A gas cylinder rack is bolted to a cart's 3 mm steel deck from above, and nobody can hold a nut underneath. We need the piece below the deck that takes the bolts: two per cart, 400 a year.

Each piece serves two M8 × 16 cap screws. They pass the rack's 4 mm foot and then the deck. The piece lies between two 40 mm square cross tubes whose facing sides are 230 mm apart. Measured from the front tube's face, the bolts stand at 120 and 200 mm. Deck and tubes are mild steel and everything is welded before painting.

When the loaded cart stops hard, each bolt pulls up with about 0.5 kN. Depth is limited to the tubes' 40 mm.

A tapped strip does the nut's work and can't turn or fall off. It is S235, like its neighbours, so it welds to the deck and to both tubes.

I make it 230 mm long, to reach from tube to tube, and 36 mm wide. The thickness follows from the screw: 16 mm less 4 and 3 mm of plate leaves 9 mm, so an 8 mm strip is threaded through its full depth, one screw diameter.

Even without the deck's help it is strong enough. Two pulls of 0.5 kN bend it with 36.5 N m at the 120 mm hole. The section left beside the hole, 28 × 8 mm, has 299 mm³, so the stress is 122 MPa against a yield of 235.

The blank is laser-cut, drilled and tapped M8 at both places, and tumbled to take off its edges.

The part in CadQuery (millimetres):

```python
"""Rack strip. Under the deck, from one cross tube to the next, tapped for the rack's bolts.
y = 0 is the rack's front edge, 30 mm behind the front tube's face; y runs to the rear."""

import cadquery as cq

TUBE = 40
CROSS_Y = (-120, 120, 650, 1034, 1304)
PAD_T = 8
RACK_Y = 1084
RACK_BOLT_Y = (90, 170)
STRIP_W = 36

STRIP_SPAN = CROSS_Y[-2] + TUBE / 2 - RACK_Y, CROSS_Y[-1] - TUBE / 2 - RACK_Y
holes = [(0, y) for y in RACK_BOLT_Y]
d = 8

result = (
    cq.Workplane("XY")
    .center(0, sum(STRIP_SPAN) / 2)
    .rect(STRIP_W, STRIP_SPAN[1] - STRIP_SPAN[0])
    .extrude(PAD_T)
    .faces(">Z")
    .workplane(origin=(0, 0, PAD_T))
    .pushPoints(holes)
    .hole(d)
)
```
